A jumping robot of 110 mg stands on two of these feet and pushes off from them.

Datum: on the floor, on the foot's centreline, where the leg first comes level; x toward the toes.

- The leg is a 0.2 mm wire on the foot's upper side. Behind the datum it curves up through 22° at about 8 mm radius, then runs straight for 1.8 mm. It ends at x = 0.5.
- The robot's centre of mass is about 2 mm ahead of the datum and 5 mm up. It must stand on a 5° slope either way.
- At take-off the leg turns toe-down, and the push of 0.025 N a foot moves to the toes.
- The other foot's centreline is 7.8 mm away.
- Mass: at most 8 mg.
- Dry bench, indoors. The workshop makes 40 a year with no special tooling.

To stand on a 5° slope, the sole must be flat to at least 2 + 5 × tan 5° = 2.4 mm. It is flat for 2.8 mm. Ahead of that the toe curves up through 46° at 2 mm radius, so the foot rolls onto it as the leg turns. The heel follows the wire's 22° curve and gives it a long bed for glue.

PET sheet 0.15 mm thick is cut by laser and formed in two bends. The outline is a fan, 0.7 mm wide at the heel, where it only carries the wire, and 5.1 mm at the toes, where width steadies the push-off.

Two slits leave three ribs and a 1.1 mm bar across the toes. They take about 1 mg off 7. Where the slits begin, the push gives 0.025 N × 5.8 mm on 2.1 mm of rib, about 18 MPa, well within PET's strength. The slits' corners are rounded to 0.1 mm.

The part in CadQuery (millimetres):

```python
"""Foot."""

import math
import cadquery as cq

FOOT_T = 0.15
HEEL_L, HEEL_R, HEEL_TURN, HEEL_W = 1.8, 8.0, 22, 0.7
SOLE_L = 2.8
TOE_L, TOE_R, TOE_TURN, TOE_W = 2.3, 2.0, 46, 5.1
RIB_W, TOE_BAR = 0.55, 1.1
SLIT_FROM, SLIT_W, SLIT_R = 0.5, (0.3, 0.6), 0.1


def allowance(angle, radius, thickness):
    """The flat length that a bend takes up."""
    return math.radians(abs(angle)) * (radius + thickness / 2)


HEEL_ARC = allowance(HEEL_TURN, HEEL_R, FOOT_T)
TOE_ARC = allowance(TOE_TURN, TOE_R, FOOT_T)
FOOT_START, FOOT_END = -HEEL_ARC - HEEL_L, SOLE_L + TOE_ARC + TOE_L
SLIT_END = FOOT_END - TOE_BAR


def both_sides(half):
    """A closed outline from its left half."""
    return half + [(x, -y) for x, y in reversed(half)]


def foot_half(x):
    return (HEEL_W + (TOE_W - HEEL_W) * (x - FOOT_START) / (FOOT_END - FOOT_START)) / 2


def slit_outer(x):
    return foot_half(x) - RIB_W


def slit_inner(x):
    return slit_outer(x) - SLIT_W[0] - (SLIT_W[1] - SLIT_W[0]) * (x - SLIT_FROM) / (SLIT_END - SLIT_FROM)


def foot_blank():
    """A fan of three ribs and a bar across the toes."""
    outline = both_sides([(FOOT_END, TOE_W / 2), (FOOT_START, HEEL_W / 2)])
    slit = (
        cq.Workplane("XY")
        .polyline([
            (SLIT_FROM, slit_outer(SLIT_FROM)),
            (SLIT_FROM, slit_inner(SLIT_FROM)),
            (SLIT_END, slit_inner(SLIT_END)),
            (SLIT_END, slit_outer(SLIT_END)),
        ])
        .close()
        .extrude(FOOT_T)
        .edges("|Z")
        .fillet(SLIT_R)
    )
    return cq.Workplane("XY").polyline(outline).close().extrude(FOOT_T).cut(slit).cut(slit.mirror("XZ"))


def stretch(sheet, start, end):
    """The part of the flat sheet between two values of x."""
    zone = cq.Workplane("XY").box(end - start, 2 * TOE_W, 3 * FOOT_T, centered=(False, True, True))
    return sheet.intersect(zone.translate((start, 0, 0)))


def rolled(start, turn, radius, low, high):
    """A strip between y = low(x) and y = high(x), rolled up from x = start by a turn about +y."""
    length = -math.copysign(allowance(turn, radius, FOOT_T), turn)
    axis = cq.Vector(start, 0, radius + FOOT_T), cq.Vector(start, 1, radius + FOOT_T)
    sections = []
    for k in range(-1, 10):  # one section beyond each end of the bend
        x = start + length * k / 8
        corners = [
            cq.Vector(start, low(x), -FOOT_T),
            cq.Vector(start, high(x), -FOOT_T),
            cq.Vector(start, high(x), 2 * FOOT_T),
            cq.Vector(start, low(x), 2 * FOOT_T),
        ]
        sections.append(cq.Wire.makePolygon(corners, close=True).rotate(*axis, turn * k / 8))
    reach = radius + FOOT_T / 2  # from the middle of the sheet to the axis
    return (
        cq.Workplane("YZ", origin=(start, 0, FOOT_T / 2))
        .rect(2 * TOE_W, FOOT_T)
        .revolve(abs(turn), (0, reach), (math.copysign(1, turn), reach))
        .intersect(cq.Workplane(obj=cq.Solid.makeLoft(sections)))
    )


blank = foot_blank()

sole = stretch(blank, 0, SOLE_L)
heel = (
    stretch(blank, FOOT_START, -HEEL_ARC)
    .translate((HEEL_ARC, 0, 0))
    .rotate((0, 0, HEEL_R + FOOT_T), (0, 1, HEEL_R + FOOT_T), HEEL_TURN)
)
toes = (
    stretch(blank, SOLE_L + TOE_ARC, FOOT_END)
    .translate((-TOE_ARC, 0, 0))
    .rotate((SOLE_L, 0, TOE_R + FOOT_T), (SOLE_L, 1, TOE_R + FOOT_T), -TOE_TURN)
)

heel_bend = rolled(0, HEEL_TURN, HEEL_R, lambda x: -foot_half(x), foot_half)
middle_rib = rolled(SOLE_L, -TOE_TURN, TOE_R, lambda x: -slit_inner(x), slit_inner)
side_rib = rolled(SOLE_L, -TOE_TURN, TOE_R, slit_outer, foot_half)

result = (
    sole
    .union(heel_bend, tol=1e-4)
    .union(heel, tol=1e-4)
    .union(middle_rib, tol=1e-4)
    .union(side_rib, tol=1e-4)
    .union(side_rib.mirror("XZ"), tol=1e-4)
    .union(toes, tol=1e-4)
)
```
